This outdoor cover keeps spray off a wall robot's insides and lifts off for service; 200 a year. From the robot's centre, x forward, y left, z up from its two rails, it sits on M3 threads at x 0 and ±226, y ±202.5, clear of handle feet (x ±92 to ±142, outside y ±199; x ±75 to ±232, outside y ±212), the handles' grips (from there to the corner plates, outside y ±224.9), a rear cover (behind x -304.4) and corner plates (beyond x ±270.2, y ±184.7; in front also x 234.7, y ±192.7). Through it pass a 64 mm mast housing at (-152, 0), a 64 mm filler thread at (224, -45) whose 82 mm cap spans z 57 to 83, an air outlet at (38, 0), 98.5 mm across the robot, 16.5 wide and ending at z 74, and a 152 x 22 mm lamp in each side at x 0; a trim ring 11 mm high, with a 74.6 mm spigot and three 2.9 mm screws on a 92 mm circle, lies on it round the mast, under a turning foot at z 91, and the contents reach z 47 (z 28 round the filler).

A large, thin, weatherproof cover at 200 a year suits vacuum forming. I use 3.2 mm ASA, which keeps its colour in sunlight, and count on 2.6 mm after drawing. The side walls have 3° draft and 50 mm plan corners, so the sheet releases and does not thin too far; bevels of 41° lead up to the deck.

The deck lies at z 79: with the 11 mm ring on it, 1 mm stays free under the turning foot. Round the filler the deck sinks to a well at z 38 that widens upward, so fingers reach the cap. Each lamp sits in a shallow recess in a side bevel.

The router then cuts the flange and openings. A 76 mm mast hole takes the ring's spigot, a 68 mm hole passes the filler thread, and the outlet gets a 100 x 18 mm slot. Notches leave 1.5 mm to the corner plates along x, 1 mm to them along y, and 1.5 mm beside the handle feet.

The shell needs room to grow. ASA moves about 0.07 mm per metre and kelvin more than the aluminium rails: over 40 K that is 0.85 mm at a corner screw, 303 mm from the centre, where a round 3.4 mm hole would leave 0.2 mm. So the six screw holes are slots of 3.4 x 5.4 mm that point to the robot's centre and leave 1.2 mm each way. The screws are only lightly tightened, so that the flange can slide under their heads; medium threadlocker in the rails' threads, kept off the ASA, which it can crack, stops them from shaking loose. At the corner plates the shell moves 0.76 mm along x and 0.54 mm along y, and play in the slots adds up to 0.3 mm; notches with 0.7 mm all round would close.

Two openings need a seal against water: the well would drain inside through the 4 mm gap round the 60 mm neck below the filler thread, and 0.75 mm stands open round the air outlet. Under the well I glue a 1 mm EPDM sheet, 82 mm across, with a 56 mm hole that stretches over the thread and grips the neck. Its lip turns up as the shell goes on; a 2 mm sheet would jam in the 2 mm between thread and shell. Round the outlet's slot the flat underside is only 1.8 mm wide, too narrow to glue a sheet to. There I ask the air outlet's designer for a strip of soft closed-cell EPDM foam, 5 mm thick and 10 mm high, glued round the outlet with its top at z 73.4; the shell's underside, at z 71.4, squeezes it by 2 mm. Until that strip is fitted, the gap round the outlet lets water in. The model below is the shell alone, without sheet and foam.

The part in CadQuery (millimetres):

```python
"""Shell. Here z = 0 is the wall that the robot drives on; the brief's z = 0, the top of the rails, is RAIL_TOP."""

from math import atan2, cos, degrees, dist, radians, sin, tan
import cadquery as cq


def ring_of(diameter, count, first=0, centre=(0, 0)):
    angles = [radians(first + k * 360 / count) for k in range(count)]
    return [(centre[0] + diameter / 2 * cos(a), centre[1] + diameter / 2 * sin(a)) for a in angles]


def slope(angle):
    return tan(radians(angle))


CLEAR = {2.5: 2.9, 3: 3.4, 4: 4.5, 5: 5.5, 6: 6.6}
SIDES = (1, -1)
RAIL_TOP = 105
DRIVE_X = 117
SHELL_WALL = 2.6
DRAFT = 3
SHELL_X, SHELL_Y, SHELL_CORNER = 292, 190.5, 50  # at the flange
EAVES_Z, DECK_Z, BEVEL = 134, 184, 41
DECK_CORNER, NOSE_X, NOSE_R, SHELL_EDGE = 100, 94, 470, 6  # the deck curves down from NOSE_X
FLANGE_X, FLANGE_Y, FLANGE_WING_X, FLANGE_WING_Y = 303, 209, 234, 224
PLATE_X, PLATE_Y, PLATE_LONG_X, PLATE_LONG_Y = 268.7, 183.7, 233.2, 191.7  # notches for the corner plates, with room to grow
ARCH_HALF, ARCH_Y, NOTCH_R = 26.5, 197.5, 4.2  # notches for the handle feet
SHELL_SCREWS = [(x, s * 202.5) for x in (-226, 0, 226) for s in SIDES]
SCREW_SLOT = (CLEAR[3] + 2, CLEAR[3])  # the shell grows more than the rails
SCOOP = [(79, -23, 28), (131, 43, 4)]  # its floor: along the robot, and down the bevel from the light
SCOOP_DEPTH, LIGHT_Y = 6, 169
GRIP_X, GRIP, GRIP_DEPTH = -274, [(75, 0, 12), (92, 35, 4)], 4
LEDGES = [(-191, -112), (183, 235)]  # low steps along the foot of each side wall; their tops slope
LEDGE_Y, LEDGE_Z = 195.5, 113
MAST_X, MAST_HOLE = -152, 76
CAP_AT, WELL_Z, WELL_R, NECK_HOLE = (224, -45), 143, 44, 68  # an EPDM sheet glued under the well seals the neck
SLOT_X, SLOT_LENGTH, SLOT_WIDTH, SLOT_BEVEL, SLOT_DEPTH = 38, 100, 18, 7, 5
LIGHT_HOLE = (156, 20)
TRIM_SCREWS = ring_of(92, 3, 0, (MAST_X, 0))


def level(z):
    return cq.Workplane("XY", origin=(0, 0, z))


def outline(work, points):
    """A closed outline through points (u, v); a third number rounds that corner."""
    turn = sum(a[0] * b[1] - b[0] * a[1] for a, b in zip(points, points[1:] + points[:1]))
    points = points if turn > 0 else points[::-1]
    for k, here in enumerate(points):
        corner = cq.Vector(here[0], here[1])
        before, after = points[k - 1], points[(k + 1) % len(points)]
        a, b = ((cq.Vector(p[0], p[1]) - corner).normalized() for p in (before, after))
        radius = max(here[2], 0) if len(here) == 3 else 0
        half = a.getAngle(b) / 2
        start, end = (corner + way * (radius / tan(half)) for way in (a, b))
        work = work.lineTo(start.x, start.y) if k else work.moveTo(start.x, start.y)
        if radius > 0:
            middle = corner + (a + b).normalized() * (radius / sin(half) - radius)
            work = work.threePointArc((middle.x, middle.y), (end.x, end.y))
    return work.close()


def inset(points, by):
    """The points of an outline moved inward by a wall; its radii follow."""
    turn = 1 if sum(a[0] * b[1] - b[0] * a[1] for a, b in zip(points, points[1:] + points[:1])) > 0 else -1
    moved = []
    for before, here, after in zip(points[-1:] + points[:-1], points, points[1:] + points[:1]):
        a, b = (cq.Vector(q[0] - p[0], q[1] - p[1]).normalized() for p, q in ((before, here), (here, after)))
        shift = cq.Vector(-a.y - b.y, a.x + b.x) * (turn * by / (1 + a.dot(b)))
        convex = 1 if a.cross(b).z * turn > 0 else -1
        moved.append((here[0] + shift.x, here[1] + shift.y, *(r - convex * by for r in here[2:])))
    return moved


def both_ways(points, axis=1):
    """An outline that is symmetric about one axis, from its one half."""
    return points + [(*(-c if k == axis else c for k, c in enumerate(p[:2])), *p[2:]) for p in reversed(points)]


def taper(*levels):
    """A ruled loft through (height, points) pairs."""
    wires = [outline(level(z), points).val() for z, points in levels]
    return cq.Workplane(obj=cq.Solid.makeLoft(wires, True))


def frame_of(u0, u1, v0, v1, radius=0):
    return [(u0, v0, radius), (u1, v0, radius), (u1, v1, radius), (u0, v1, radius)]


def creases(body, where):
    """The sharp edges of a body whose middles pass a test."""
    shape = body.val()
    sharp = []
    for edge in shape.Edges():
        middle = edge.positionAt(0.5)
        if where(middle):
            normals = [face.normalAt(middle) for face in edge.ancestors(shape, "Face").Faces()]
            if len(normals) == 2 and cos(normals[0].getAngle(normals[1])) < 0.995:
                sharp.append(edge)
    return body.newObject(sharp)


def bevel_z(y):
    """The height of the shell's side bevel."""
    return EAVES_Z + (SHELL_Y - (EAVES_Z - RAIL_TOP) * slope(DRAFT) - y) * slope(BEVEL)


def roof(sunk):
    """All that lies under the shell's bevels, lowered by sunk; its flatter corners are lowered less."""
    levels = []
    for z in (EAVES_Z - 30, DECK_Z + 8):
        run = (z - EAVES_Z) / slope(BEVEL) + (EAVES_Z - RAIL_TOP) * slope(DRAFT)
        corner = SHELL_CORNER + 6 + (DECK_CORNER - SHELL_CORNER - 6) * (z - EAVES_Z) / (DECK_Z - EAVES_Z)
        levels.append((z - sunk, both_ways([(run - SHELL_X, SHELL_Y - run, corner - sunk / 2), (400, SHELL_Y - run)])))
    foot, points = levels[0]
    return taper(*levels).union(outline(level(80), points).extrude(foot - 80))


def dent(floor, points, wall):
    """A punch with 45 degree flanks for a recess in a bevel; points outline its floor, in that place's coordinates."""
    punch = taper(*((rise - wall, inset(points, -rise - wall * slope(22.5))) for rise in (0, 9)))
    return cq.Workplane(obj=punch.faces("<Z").edges().fillet(2 + wall).val().moved(floor))


def shell_body(wall):
    sunk = wall / cos(radians(BEVEL))
    tilt = cq.Location((0, 0, 0), (1, 0, 0), -BEVEL)

    plan = frame_of(-SHELL_X, SHELL_X, -SHELL_Y, SHELL_Y, SHELL_CORNER)
    body = taper(*((z, inset(plan, wall + (z - RAIL_TOP) * slope(DRAFT))) for z in (95, 195)))
    body = body.intersect(roof(sunk))
    nose = radians(34)
    corner = NOSE_X + NOSE_R * tan(nose / 2)
    side_view = [(-320, 60), (-320, DECK_Z), (corner, DECK_Z, NOSE_R), (360, DECK_Z - (360 - corner) * tan(nose)), (360, 60)]
    body = body.intersect(outline(cq.Workplane("XZ"), inset(side_view, wall)).extrude(220, both=True))
    body = creases(body, lambda p: p.z > 110).fillet(SHELL_EDGE - wall)

    scoop_floor = cq.Location((0, LIGHT_Y, bevel_z(LIGHT_Y) - SCOOP_DEPTH)) * tilt
    for side in SIDES:
        turned = cq.Location((0, 0, 0), (0, 0, 1), 90 - 90 * side)
        body = body.cut(dent(turned * scoop_floor, both_ways(SCOOP, 0), wall))
    grip_z = bevel_z(SHELL_Y - SHELL_X - GRIP_X) - GRIP_DEPTH
    grip_floor = cq.Location((GRIP_X, 0, grip_z), (0, 0, 1), 90) * tilt
    body = body.cut(dent(grip_floor, both_ways(GRIP, 0), wall))
    body = creases(body, lambda p: p.z > 110).fillet(4.5 - wall)

    knee = LEDGE_Z - wall * slope(22.5)
    for x0, x1 in LEDGES:
        ledge = inset(frame_of(x0, x1, -LEDGE_Y, LEDGE_Y, 12), wall)
        step = taper((100, inset(ledge, -1)), (knee, inset(ledge, 0.5)), (knee + 8, inset(ledge, 8.5)))
        body = body.union(creases(step, lambda p: abs(p.z - knee) < 0.1).fillet(5 - wall))

    seat = WELL_Z - wall
    well = (
        cq.Workplane("XY", origin=(*CAP_AT, seat))
        .circle(WELL_R + wall * 0.7)
        .workplane(offset=39)
        .circle(WELL_R + 13 + wall * 0.7)
        .loft(ruled=True)
    )
    body = body.cut(well)

    def grown(by):
        return SLOT_LENGTH + 2 * by + wall * 0.6, SLOT_WIDTH + 2 * by + wall * 0.6, 90

    slot = (
        cq.Workplane("XY", origin=(SLOT_X, 0, DECK_Z - SLOT_DEPTH - wall))
        .slot2D(*grown(1))
        .workplane(offset=2 * SLOT_DEPTH)
        .slot2D(*grown(2 * SLOT_BEVEL - 1))
        .loft(ruled=True)
    )
    body = body.cut(slot)
    body = creases(body, lambda p: p.z > DECK_Z - wall - 1 and abs(p.x - SLOT_X) < 30 and abs(p.y) < 70).fillet(6 - wall)
    body = creases(body, lambda p: p.z > seat + 0.5 and dist((p.x, p.y), CAP_AT) < 62).fillet(5 - wall)
    body = creases(body, lambda p: abs(p.z - seat) < 0.1 and dist((p.x, p.y), CAP_AT) < 62).fillet(2.5 + wall)

    flange = level(90).rect(2 * FLANGE_X + 40, 2 * FLANGE_WING_Y + 40).extrude(RAIL_TOP + SHELL_WALL - wall - 90)
    return body.union(flange)


def flange_outline():
    arches = [p for x in (DRIVE_X, -DRIVE_X) for p in ((x + ARCH_HALF, FLANGE_Y), (x + ARCH_HALF, ARCH_Y, NOTCH_R), (x - ARCH_HALF, ARCH_Y, NOTCH_R), (x - ARCH_HALF, FLANGE_Y))]
    front = [(FLANGE_X, PLATE_Y), (PLATE_X, PLATE_Y, NOTCH_R), (PLATE_X, PLATE_LONG_Y), (PLATE_LONG_X, PLATE_LONG_Y, NOTCH_R), (PLATE_LONG_X, FLANGE_Y)]
    rear = [(-FLANGE_WING_X, FLANGE_Y, NOTCH_R), (-FLANGE_WING_X, FLANGE_WING_Y), (-PLATE_X, FLANGE_WING_Y), (-PLATE_X, PLATE_Y, NOTCH_R), (-FLANGE_X, PLATE_Y)]
    return both_ways(front + arches + rear)


def shell_openings():
    """What the router cuts out of the formed shell."""
    return (
        level(120)
        .pushPoints([(MAST_X, 0)])
        .circle(MAST_HOLE / 2)
        .pushPoints([CAP_AT])
        .circle(NECK_HOLE / 2)
        .pushPoints([(SLOT_X, 0)])
        .slot2D(SLOT_LENGTH, SLOT_WIDTH, 90)
        .pushPoints([(0, s * (LIGHT_Y - 0.8)) for s in SIDES])
        .slot2D(*LIGHT_HOLE)
        .extrude(80)
    )


def make_shell():
    shell = shell_body(0).cut(shell_body(SHELL_WALL))
    shell = shell.intersect(outline(level(RAIL_TOP - 1), flange_outline()).extrude(200 - RAIL_TOP + 1))
    shell = shell.cut(shell_openings())
    for x, y in SHELL_SCREWS:
        # Each slot points to the robot's centre
        angle = degrees(atan2(y, x))
        shell = shell.cut(level(100).pushPoints([(x, y)]).slot2D(*SCREW_SLOT, angle).extrude(12))
    return shell.cut(level(175).pushPoints(TRIM_SCREWS).circle(CLEAR[3] / 2).extrude(15))


result = make_shell()
```
